Needed: 20,000 a year of the top of a propeller motor's rotating bell. It joins the shaft to a steel ring and its magnets. Heights are in mm from the motor's mounting face.

- The shaft, 1.49 across, has a knurl of 1.6 from 8.9 to 11.0, and a collar 2.3 across just below. It is pressed in from below.
- The propeller's hub rests on top at 11.0.
- The steel ring, 12.3 bore and 13.5 outside, has its upper end at 8.3.
- Twelve magnets line the ring, each 25 degrees long and 0.45 thick, with upper ends at 7.2. They must be evenly spaced at assembly without a fixture.
- Inside, a fixed stator 11.0 across reaches 7.15. Its coils reach 8.6 within a radius of 4.8. The fixed bearing tube in its middle, 5.0 across, ends at 8.3. The shaft's collar, 0.45 thick, stands 0.15 above the inner ring of the upper bearing, which ends flush with the tube, so the bell can drop by 0.15.
- Cooling air must reach the coils.
- Torque is up to 11 mN m in braking, thrust 1.25 N, speed up to 59,000 rpm unloaded. Low mass and true running matter.

True running at 59,000 rpm asks for turned faces, and low mass for aluminium: 7075-T6 bar, turned, milled and anodised. The hole is 1.5 mm, so the shaft's knurl bites; a 60 degree sink guides it in.

A spigot of 12.26 mm centres the steel ring with 0.02 mm all round for glue, and a flange 0.5 mm thick stops it at 8.3. Below the spigot twelve teeth, 0.42 mm wide and 0.8 long, stand between the magnets and space them. Their inner faces clear the stator by 0.15 mm.

The roof's underside lies at 8.9, 0.3 mm over the coils, and still 0.15 mm when the bell is pushed down onto the bearing. Six spokes, 0.85 mm wide, leave the rest open to air. They slope down to the rim, which saves metal at the largest radius. A boss up to 4.6 mm across, scalloped between the spokes, rises to 11.0, gives the knurl 1.8 mm of grip above the sink and seats the propeller.

The part in CadQuery (millimetres):

```python
"""Bell cap."""

import math
import cadquery as cq

SHAFT_D = 1.5
STOP_T = 0.45
END_FLOAT = 0.15
TUBE_TOP = 8.3
LEAD_IN, LEAD_IN_W, EDGE_BREAK, CAP_SINK_ANGLE = 0.3, 0.1, 0.1, 60  # a lead-in's length and width
GLUE_GAP = 0.02
BELL_D = 13.5
YOKE_TOP = 8.3
YOKE_T = 0.6  # carries the magnets' flux below the knee of mild steel
YOKE_BORE = BELL_D - 2 * YOKE_T
POLES = 12
SPIGOT_H, SPIGOT_D, CAP_RECESS_D = 1.1, YOKE_BORE - 2 * GLUE_GAP, 11.3
COMB_H, COMB_W = 0.8, 0.42  # teeth on the spigot that space the magnets
RIM_TOP, SPOKE_TOP, SPOKE_KNEE, SPOKE_W, SPOKES, CAP_BOSS_D, CAP_TOP, CAP_CORNER = 8.8, 10.1, 5.3, 0.85, 6, 4.6, 11, 0.85
CAP_UNDER = TUBE_TOP + END_FLOAT + STOP_T
CAP_SINK_D = SHAFT_D + 2 * LEAD_IN * math.tan(math.radians(CAP_SINK_ANGLE / 2))


def cap_window():
    """The gap between two spokes, about +x, running out past the rim."""
    half = math.radians(180 / SPOKES)
    apex = SPOKE_W / 2 / math.sin(half)
    y = (BELL_D - apex) * math.tan(half)
    return (
        cq.Workplane("XY", origin=(0, 0, RIM_TOP))
        .polyline([(apex, 0), (BELL_D, -y), (BELL_D, y)])
        .close()
        .extrude(CAP_TOP - RIM_TOP)
        .edges("|Z and <X")
        .fillet(CAP_CORNER)
    )


def cap_profile():
    spigot, low = SPIGOT_D / 2, YOKE_TOP - SPIGOT_H - COMB_H
    return [(SHAFT_D / 2, CAP_UNDER + LEAD_IN), (CAP_SINK_D / 2, CAP_UNDER), (CAP_RECESS_D / 2, CAP_UNDER), (CAP_RECESS_D / 2, low), (spigot - LEAD_IN_W, low), (spigot, low + LEAD_IN),
            (spigot, YOKE_TOP), (BELL_D / 2, YOKE_TOP), (BELL_D / 2, RIM_TOP - EDGE_BREAK), (SPOKE_KNEE, SPOKE_TOP), (CAP_BOSS_D / 2, SPOKE_TOP), (CAP_BOSS_D / 2, CAP_TOP), (SHAFT_D / 2, CAP_TOP)]


gap = cap_window()
cap = cq.Workplane("XZ").polyline(cap_profile()).close().revolve(360, (0, 0, 0), (0, 1, 0))
for i in range(SPOKES):
    cap = cap.cut(gap.rotate((0, 0, 0), (0, 0, 1), (i + 0.5) * 360 / SPOKES))

# a pocket for the end of each magnet
pockets = (
    cq.Workplane("XY", origin=(0, 0, YOKE_TOP - SPIGOT_H))
    .circle(BELL_D / 2)
    .extrude(-COMB_H)
    .polarArray(SPIGOT_D / 2, 0, 360, POLES)
    .rect(SPIGOT_D / 2, COMB_W)
    .cutBlind(-COMB_H)
)

result = cap.cut(pockets)
```
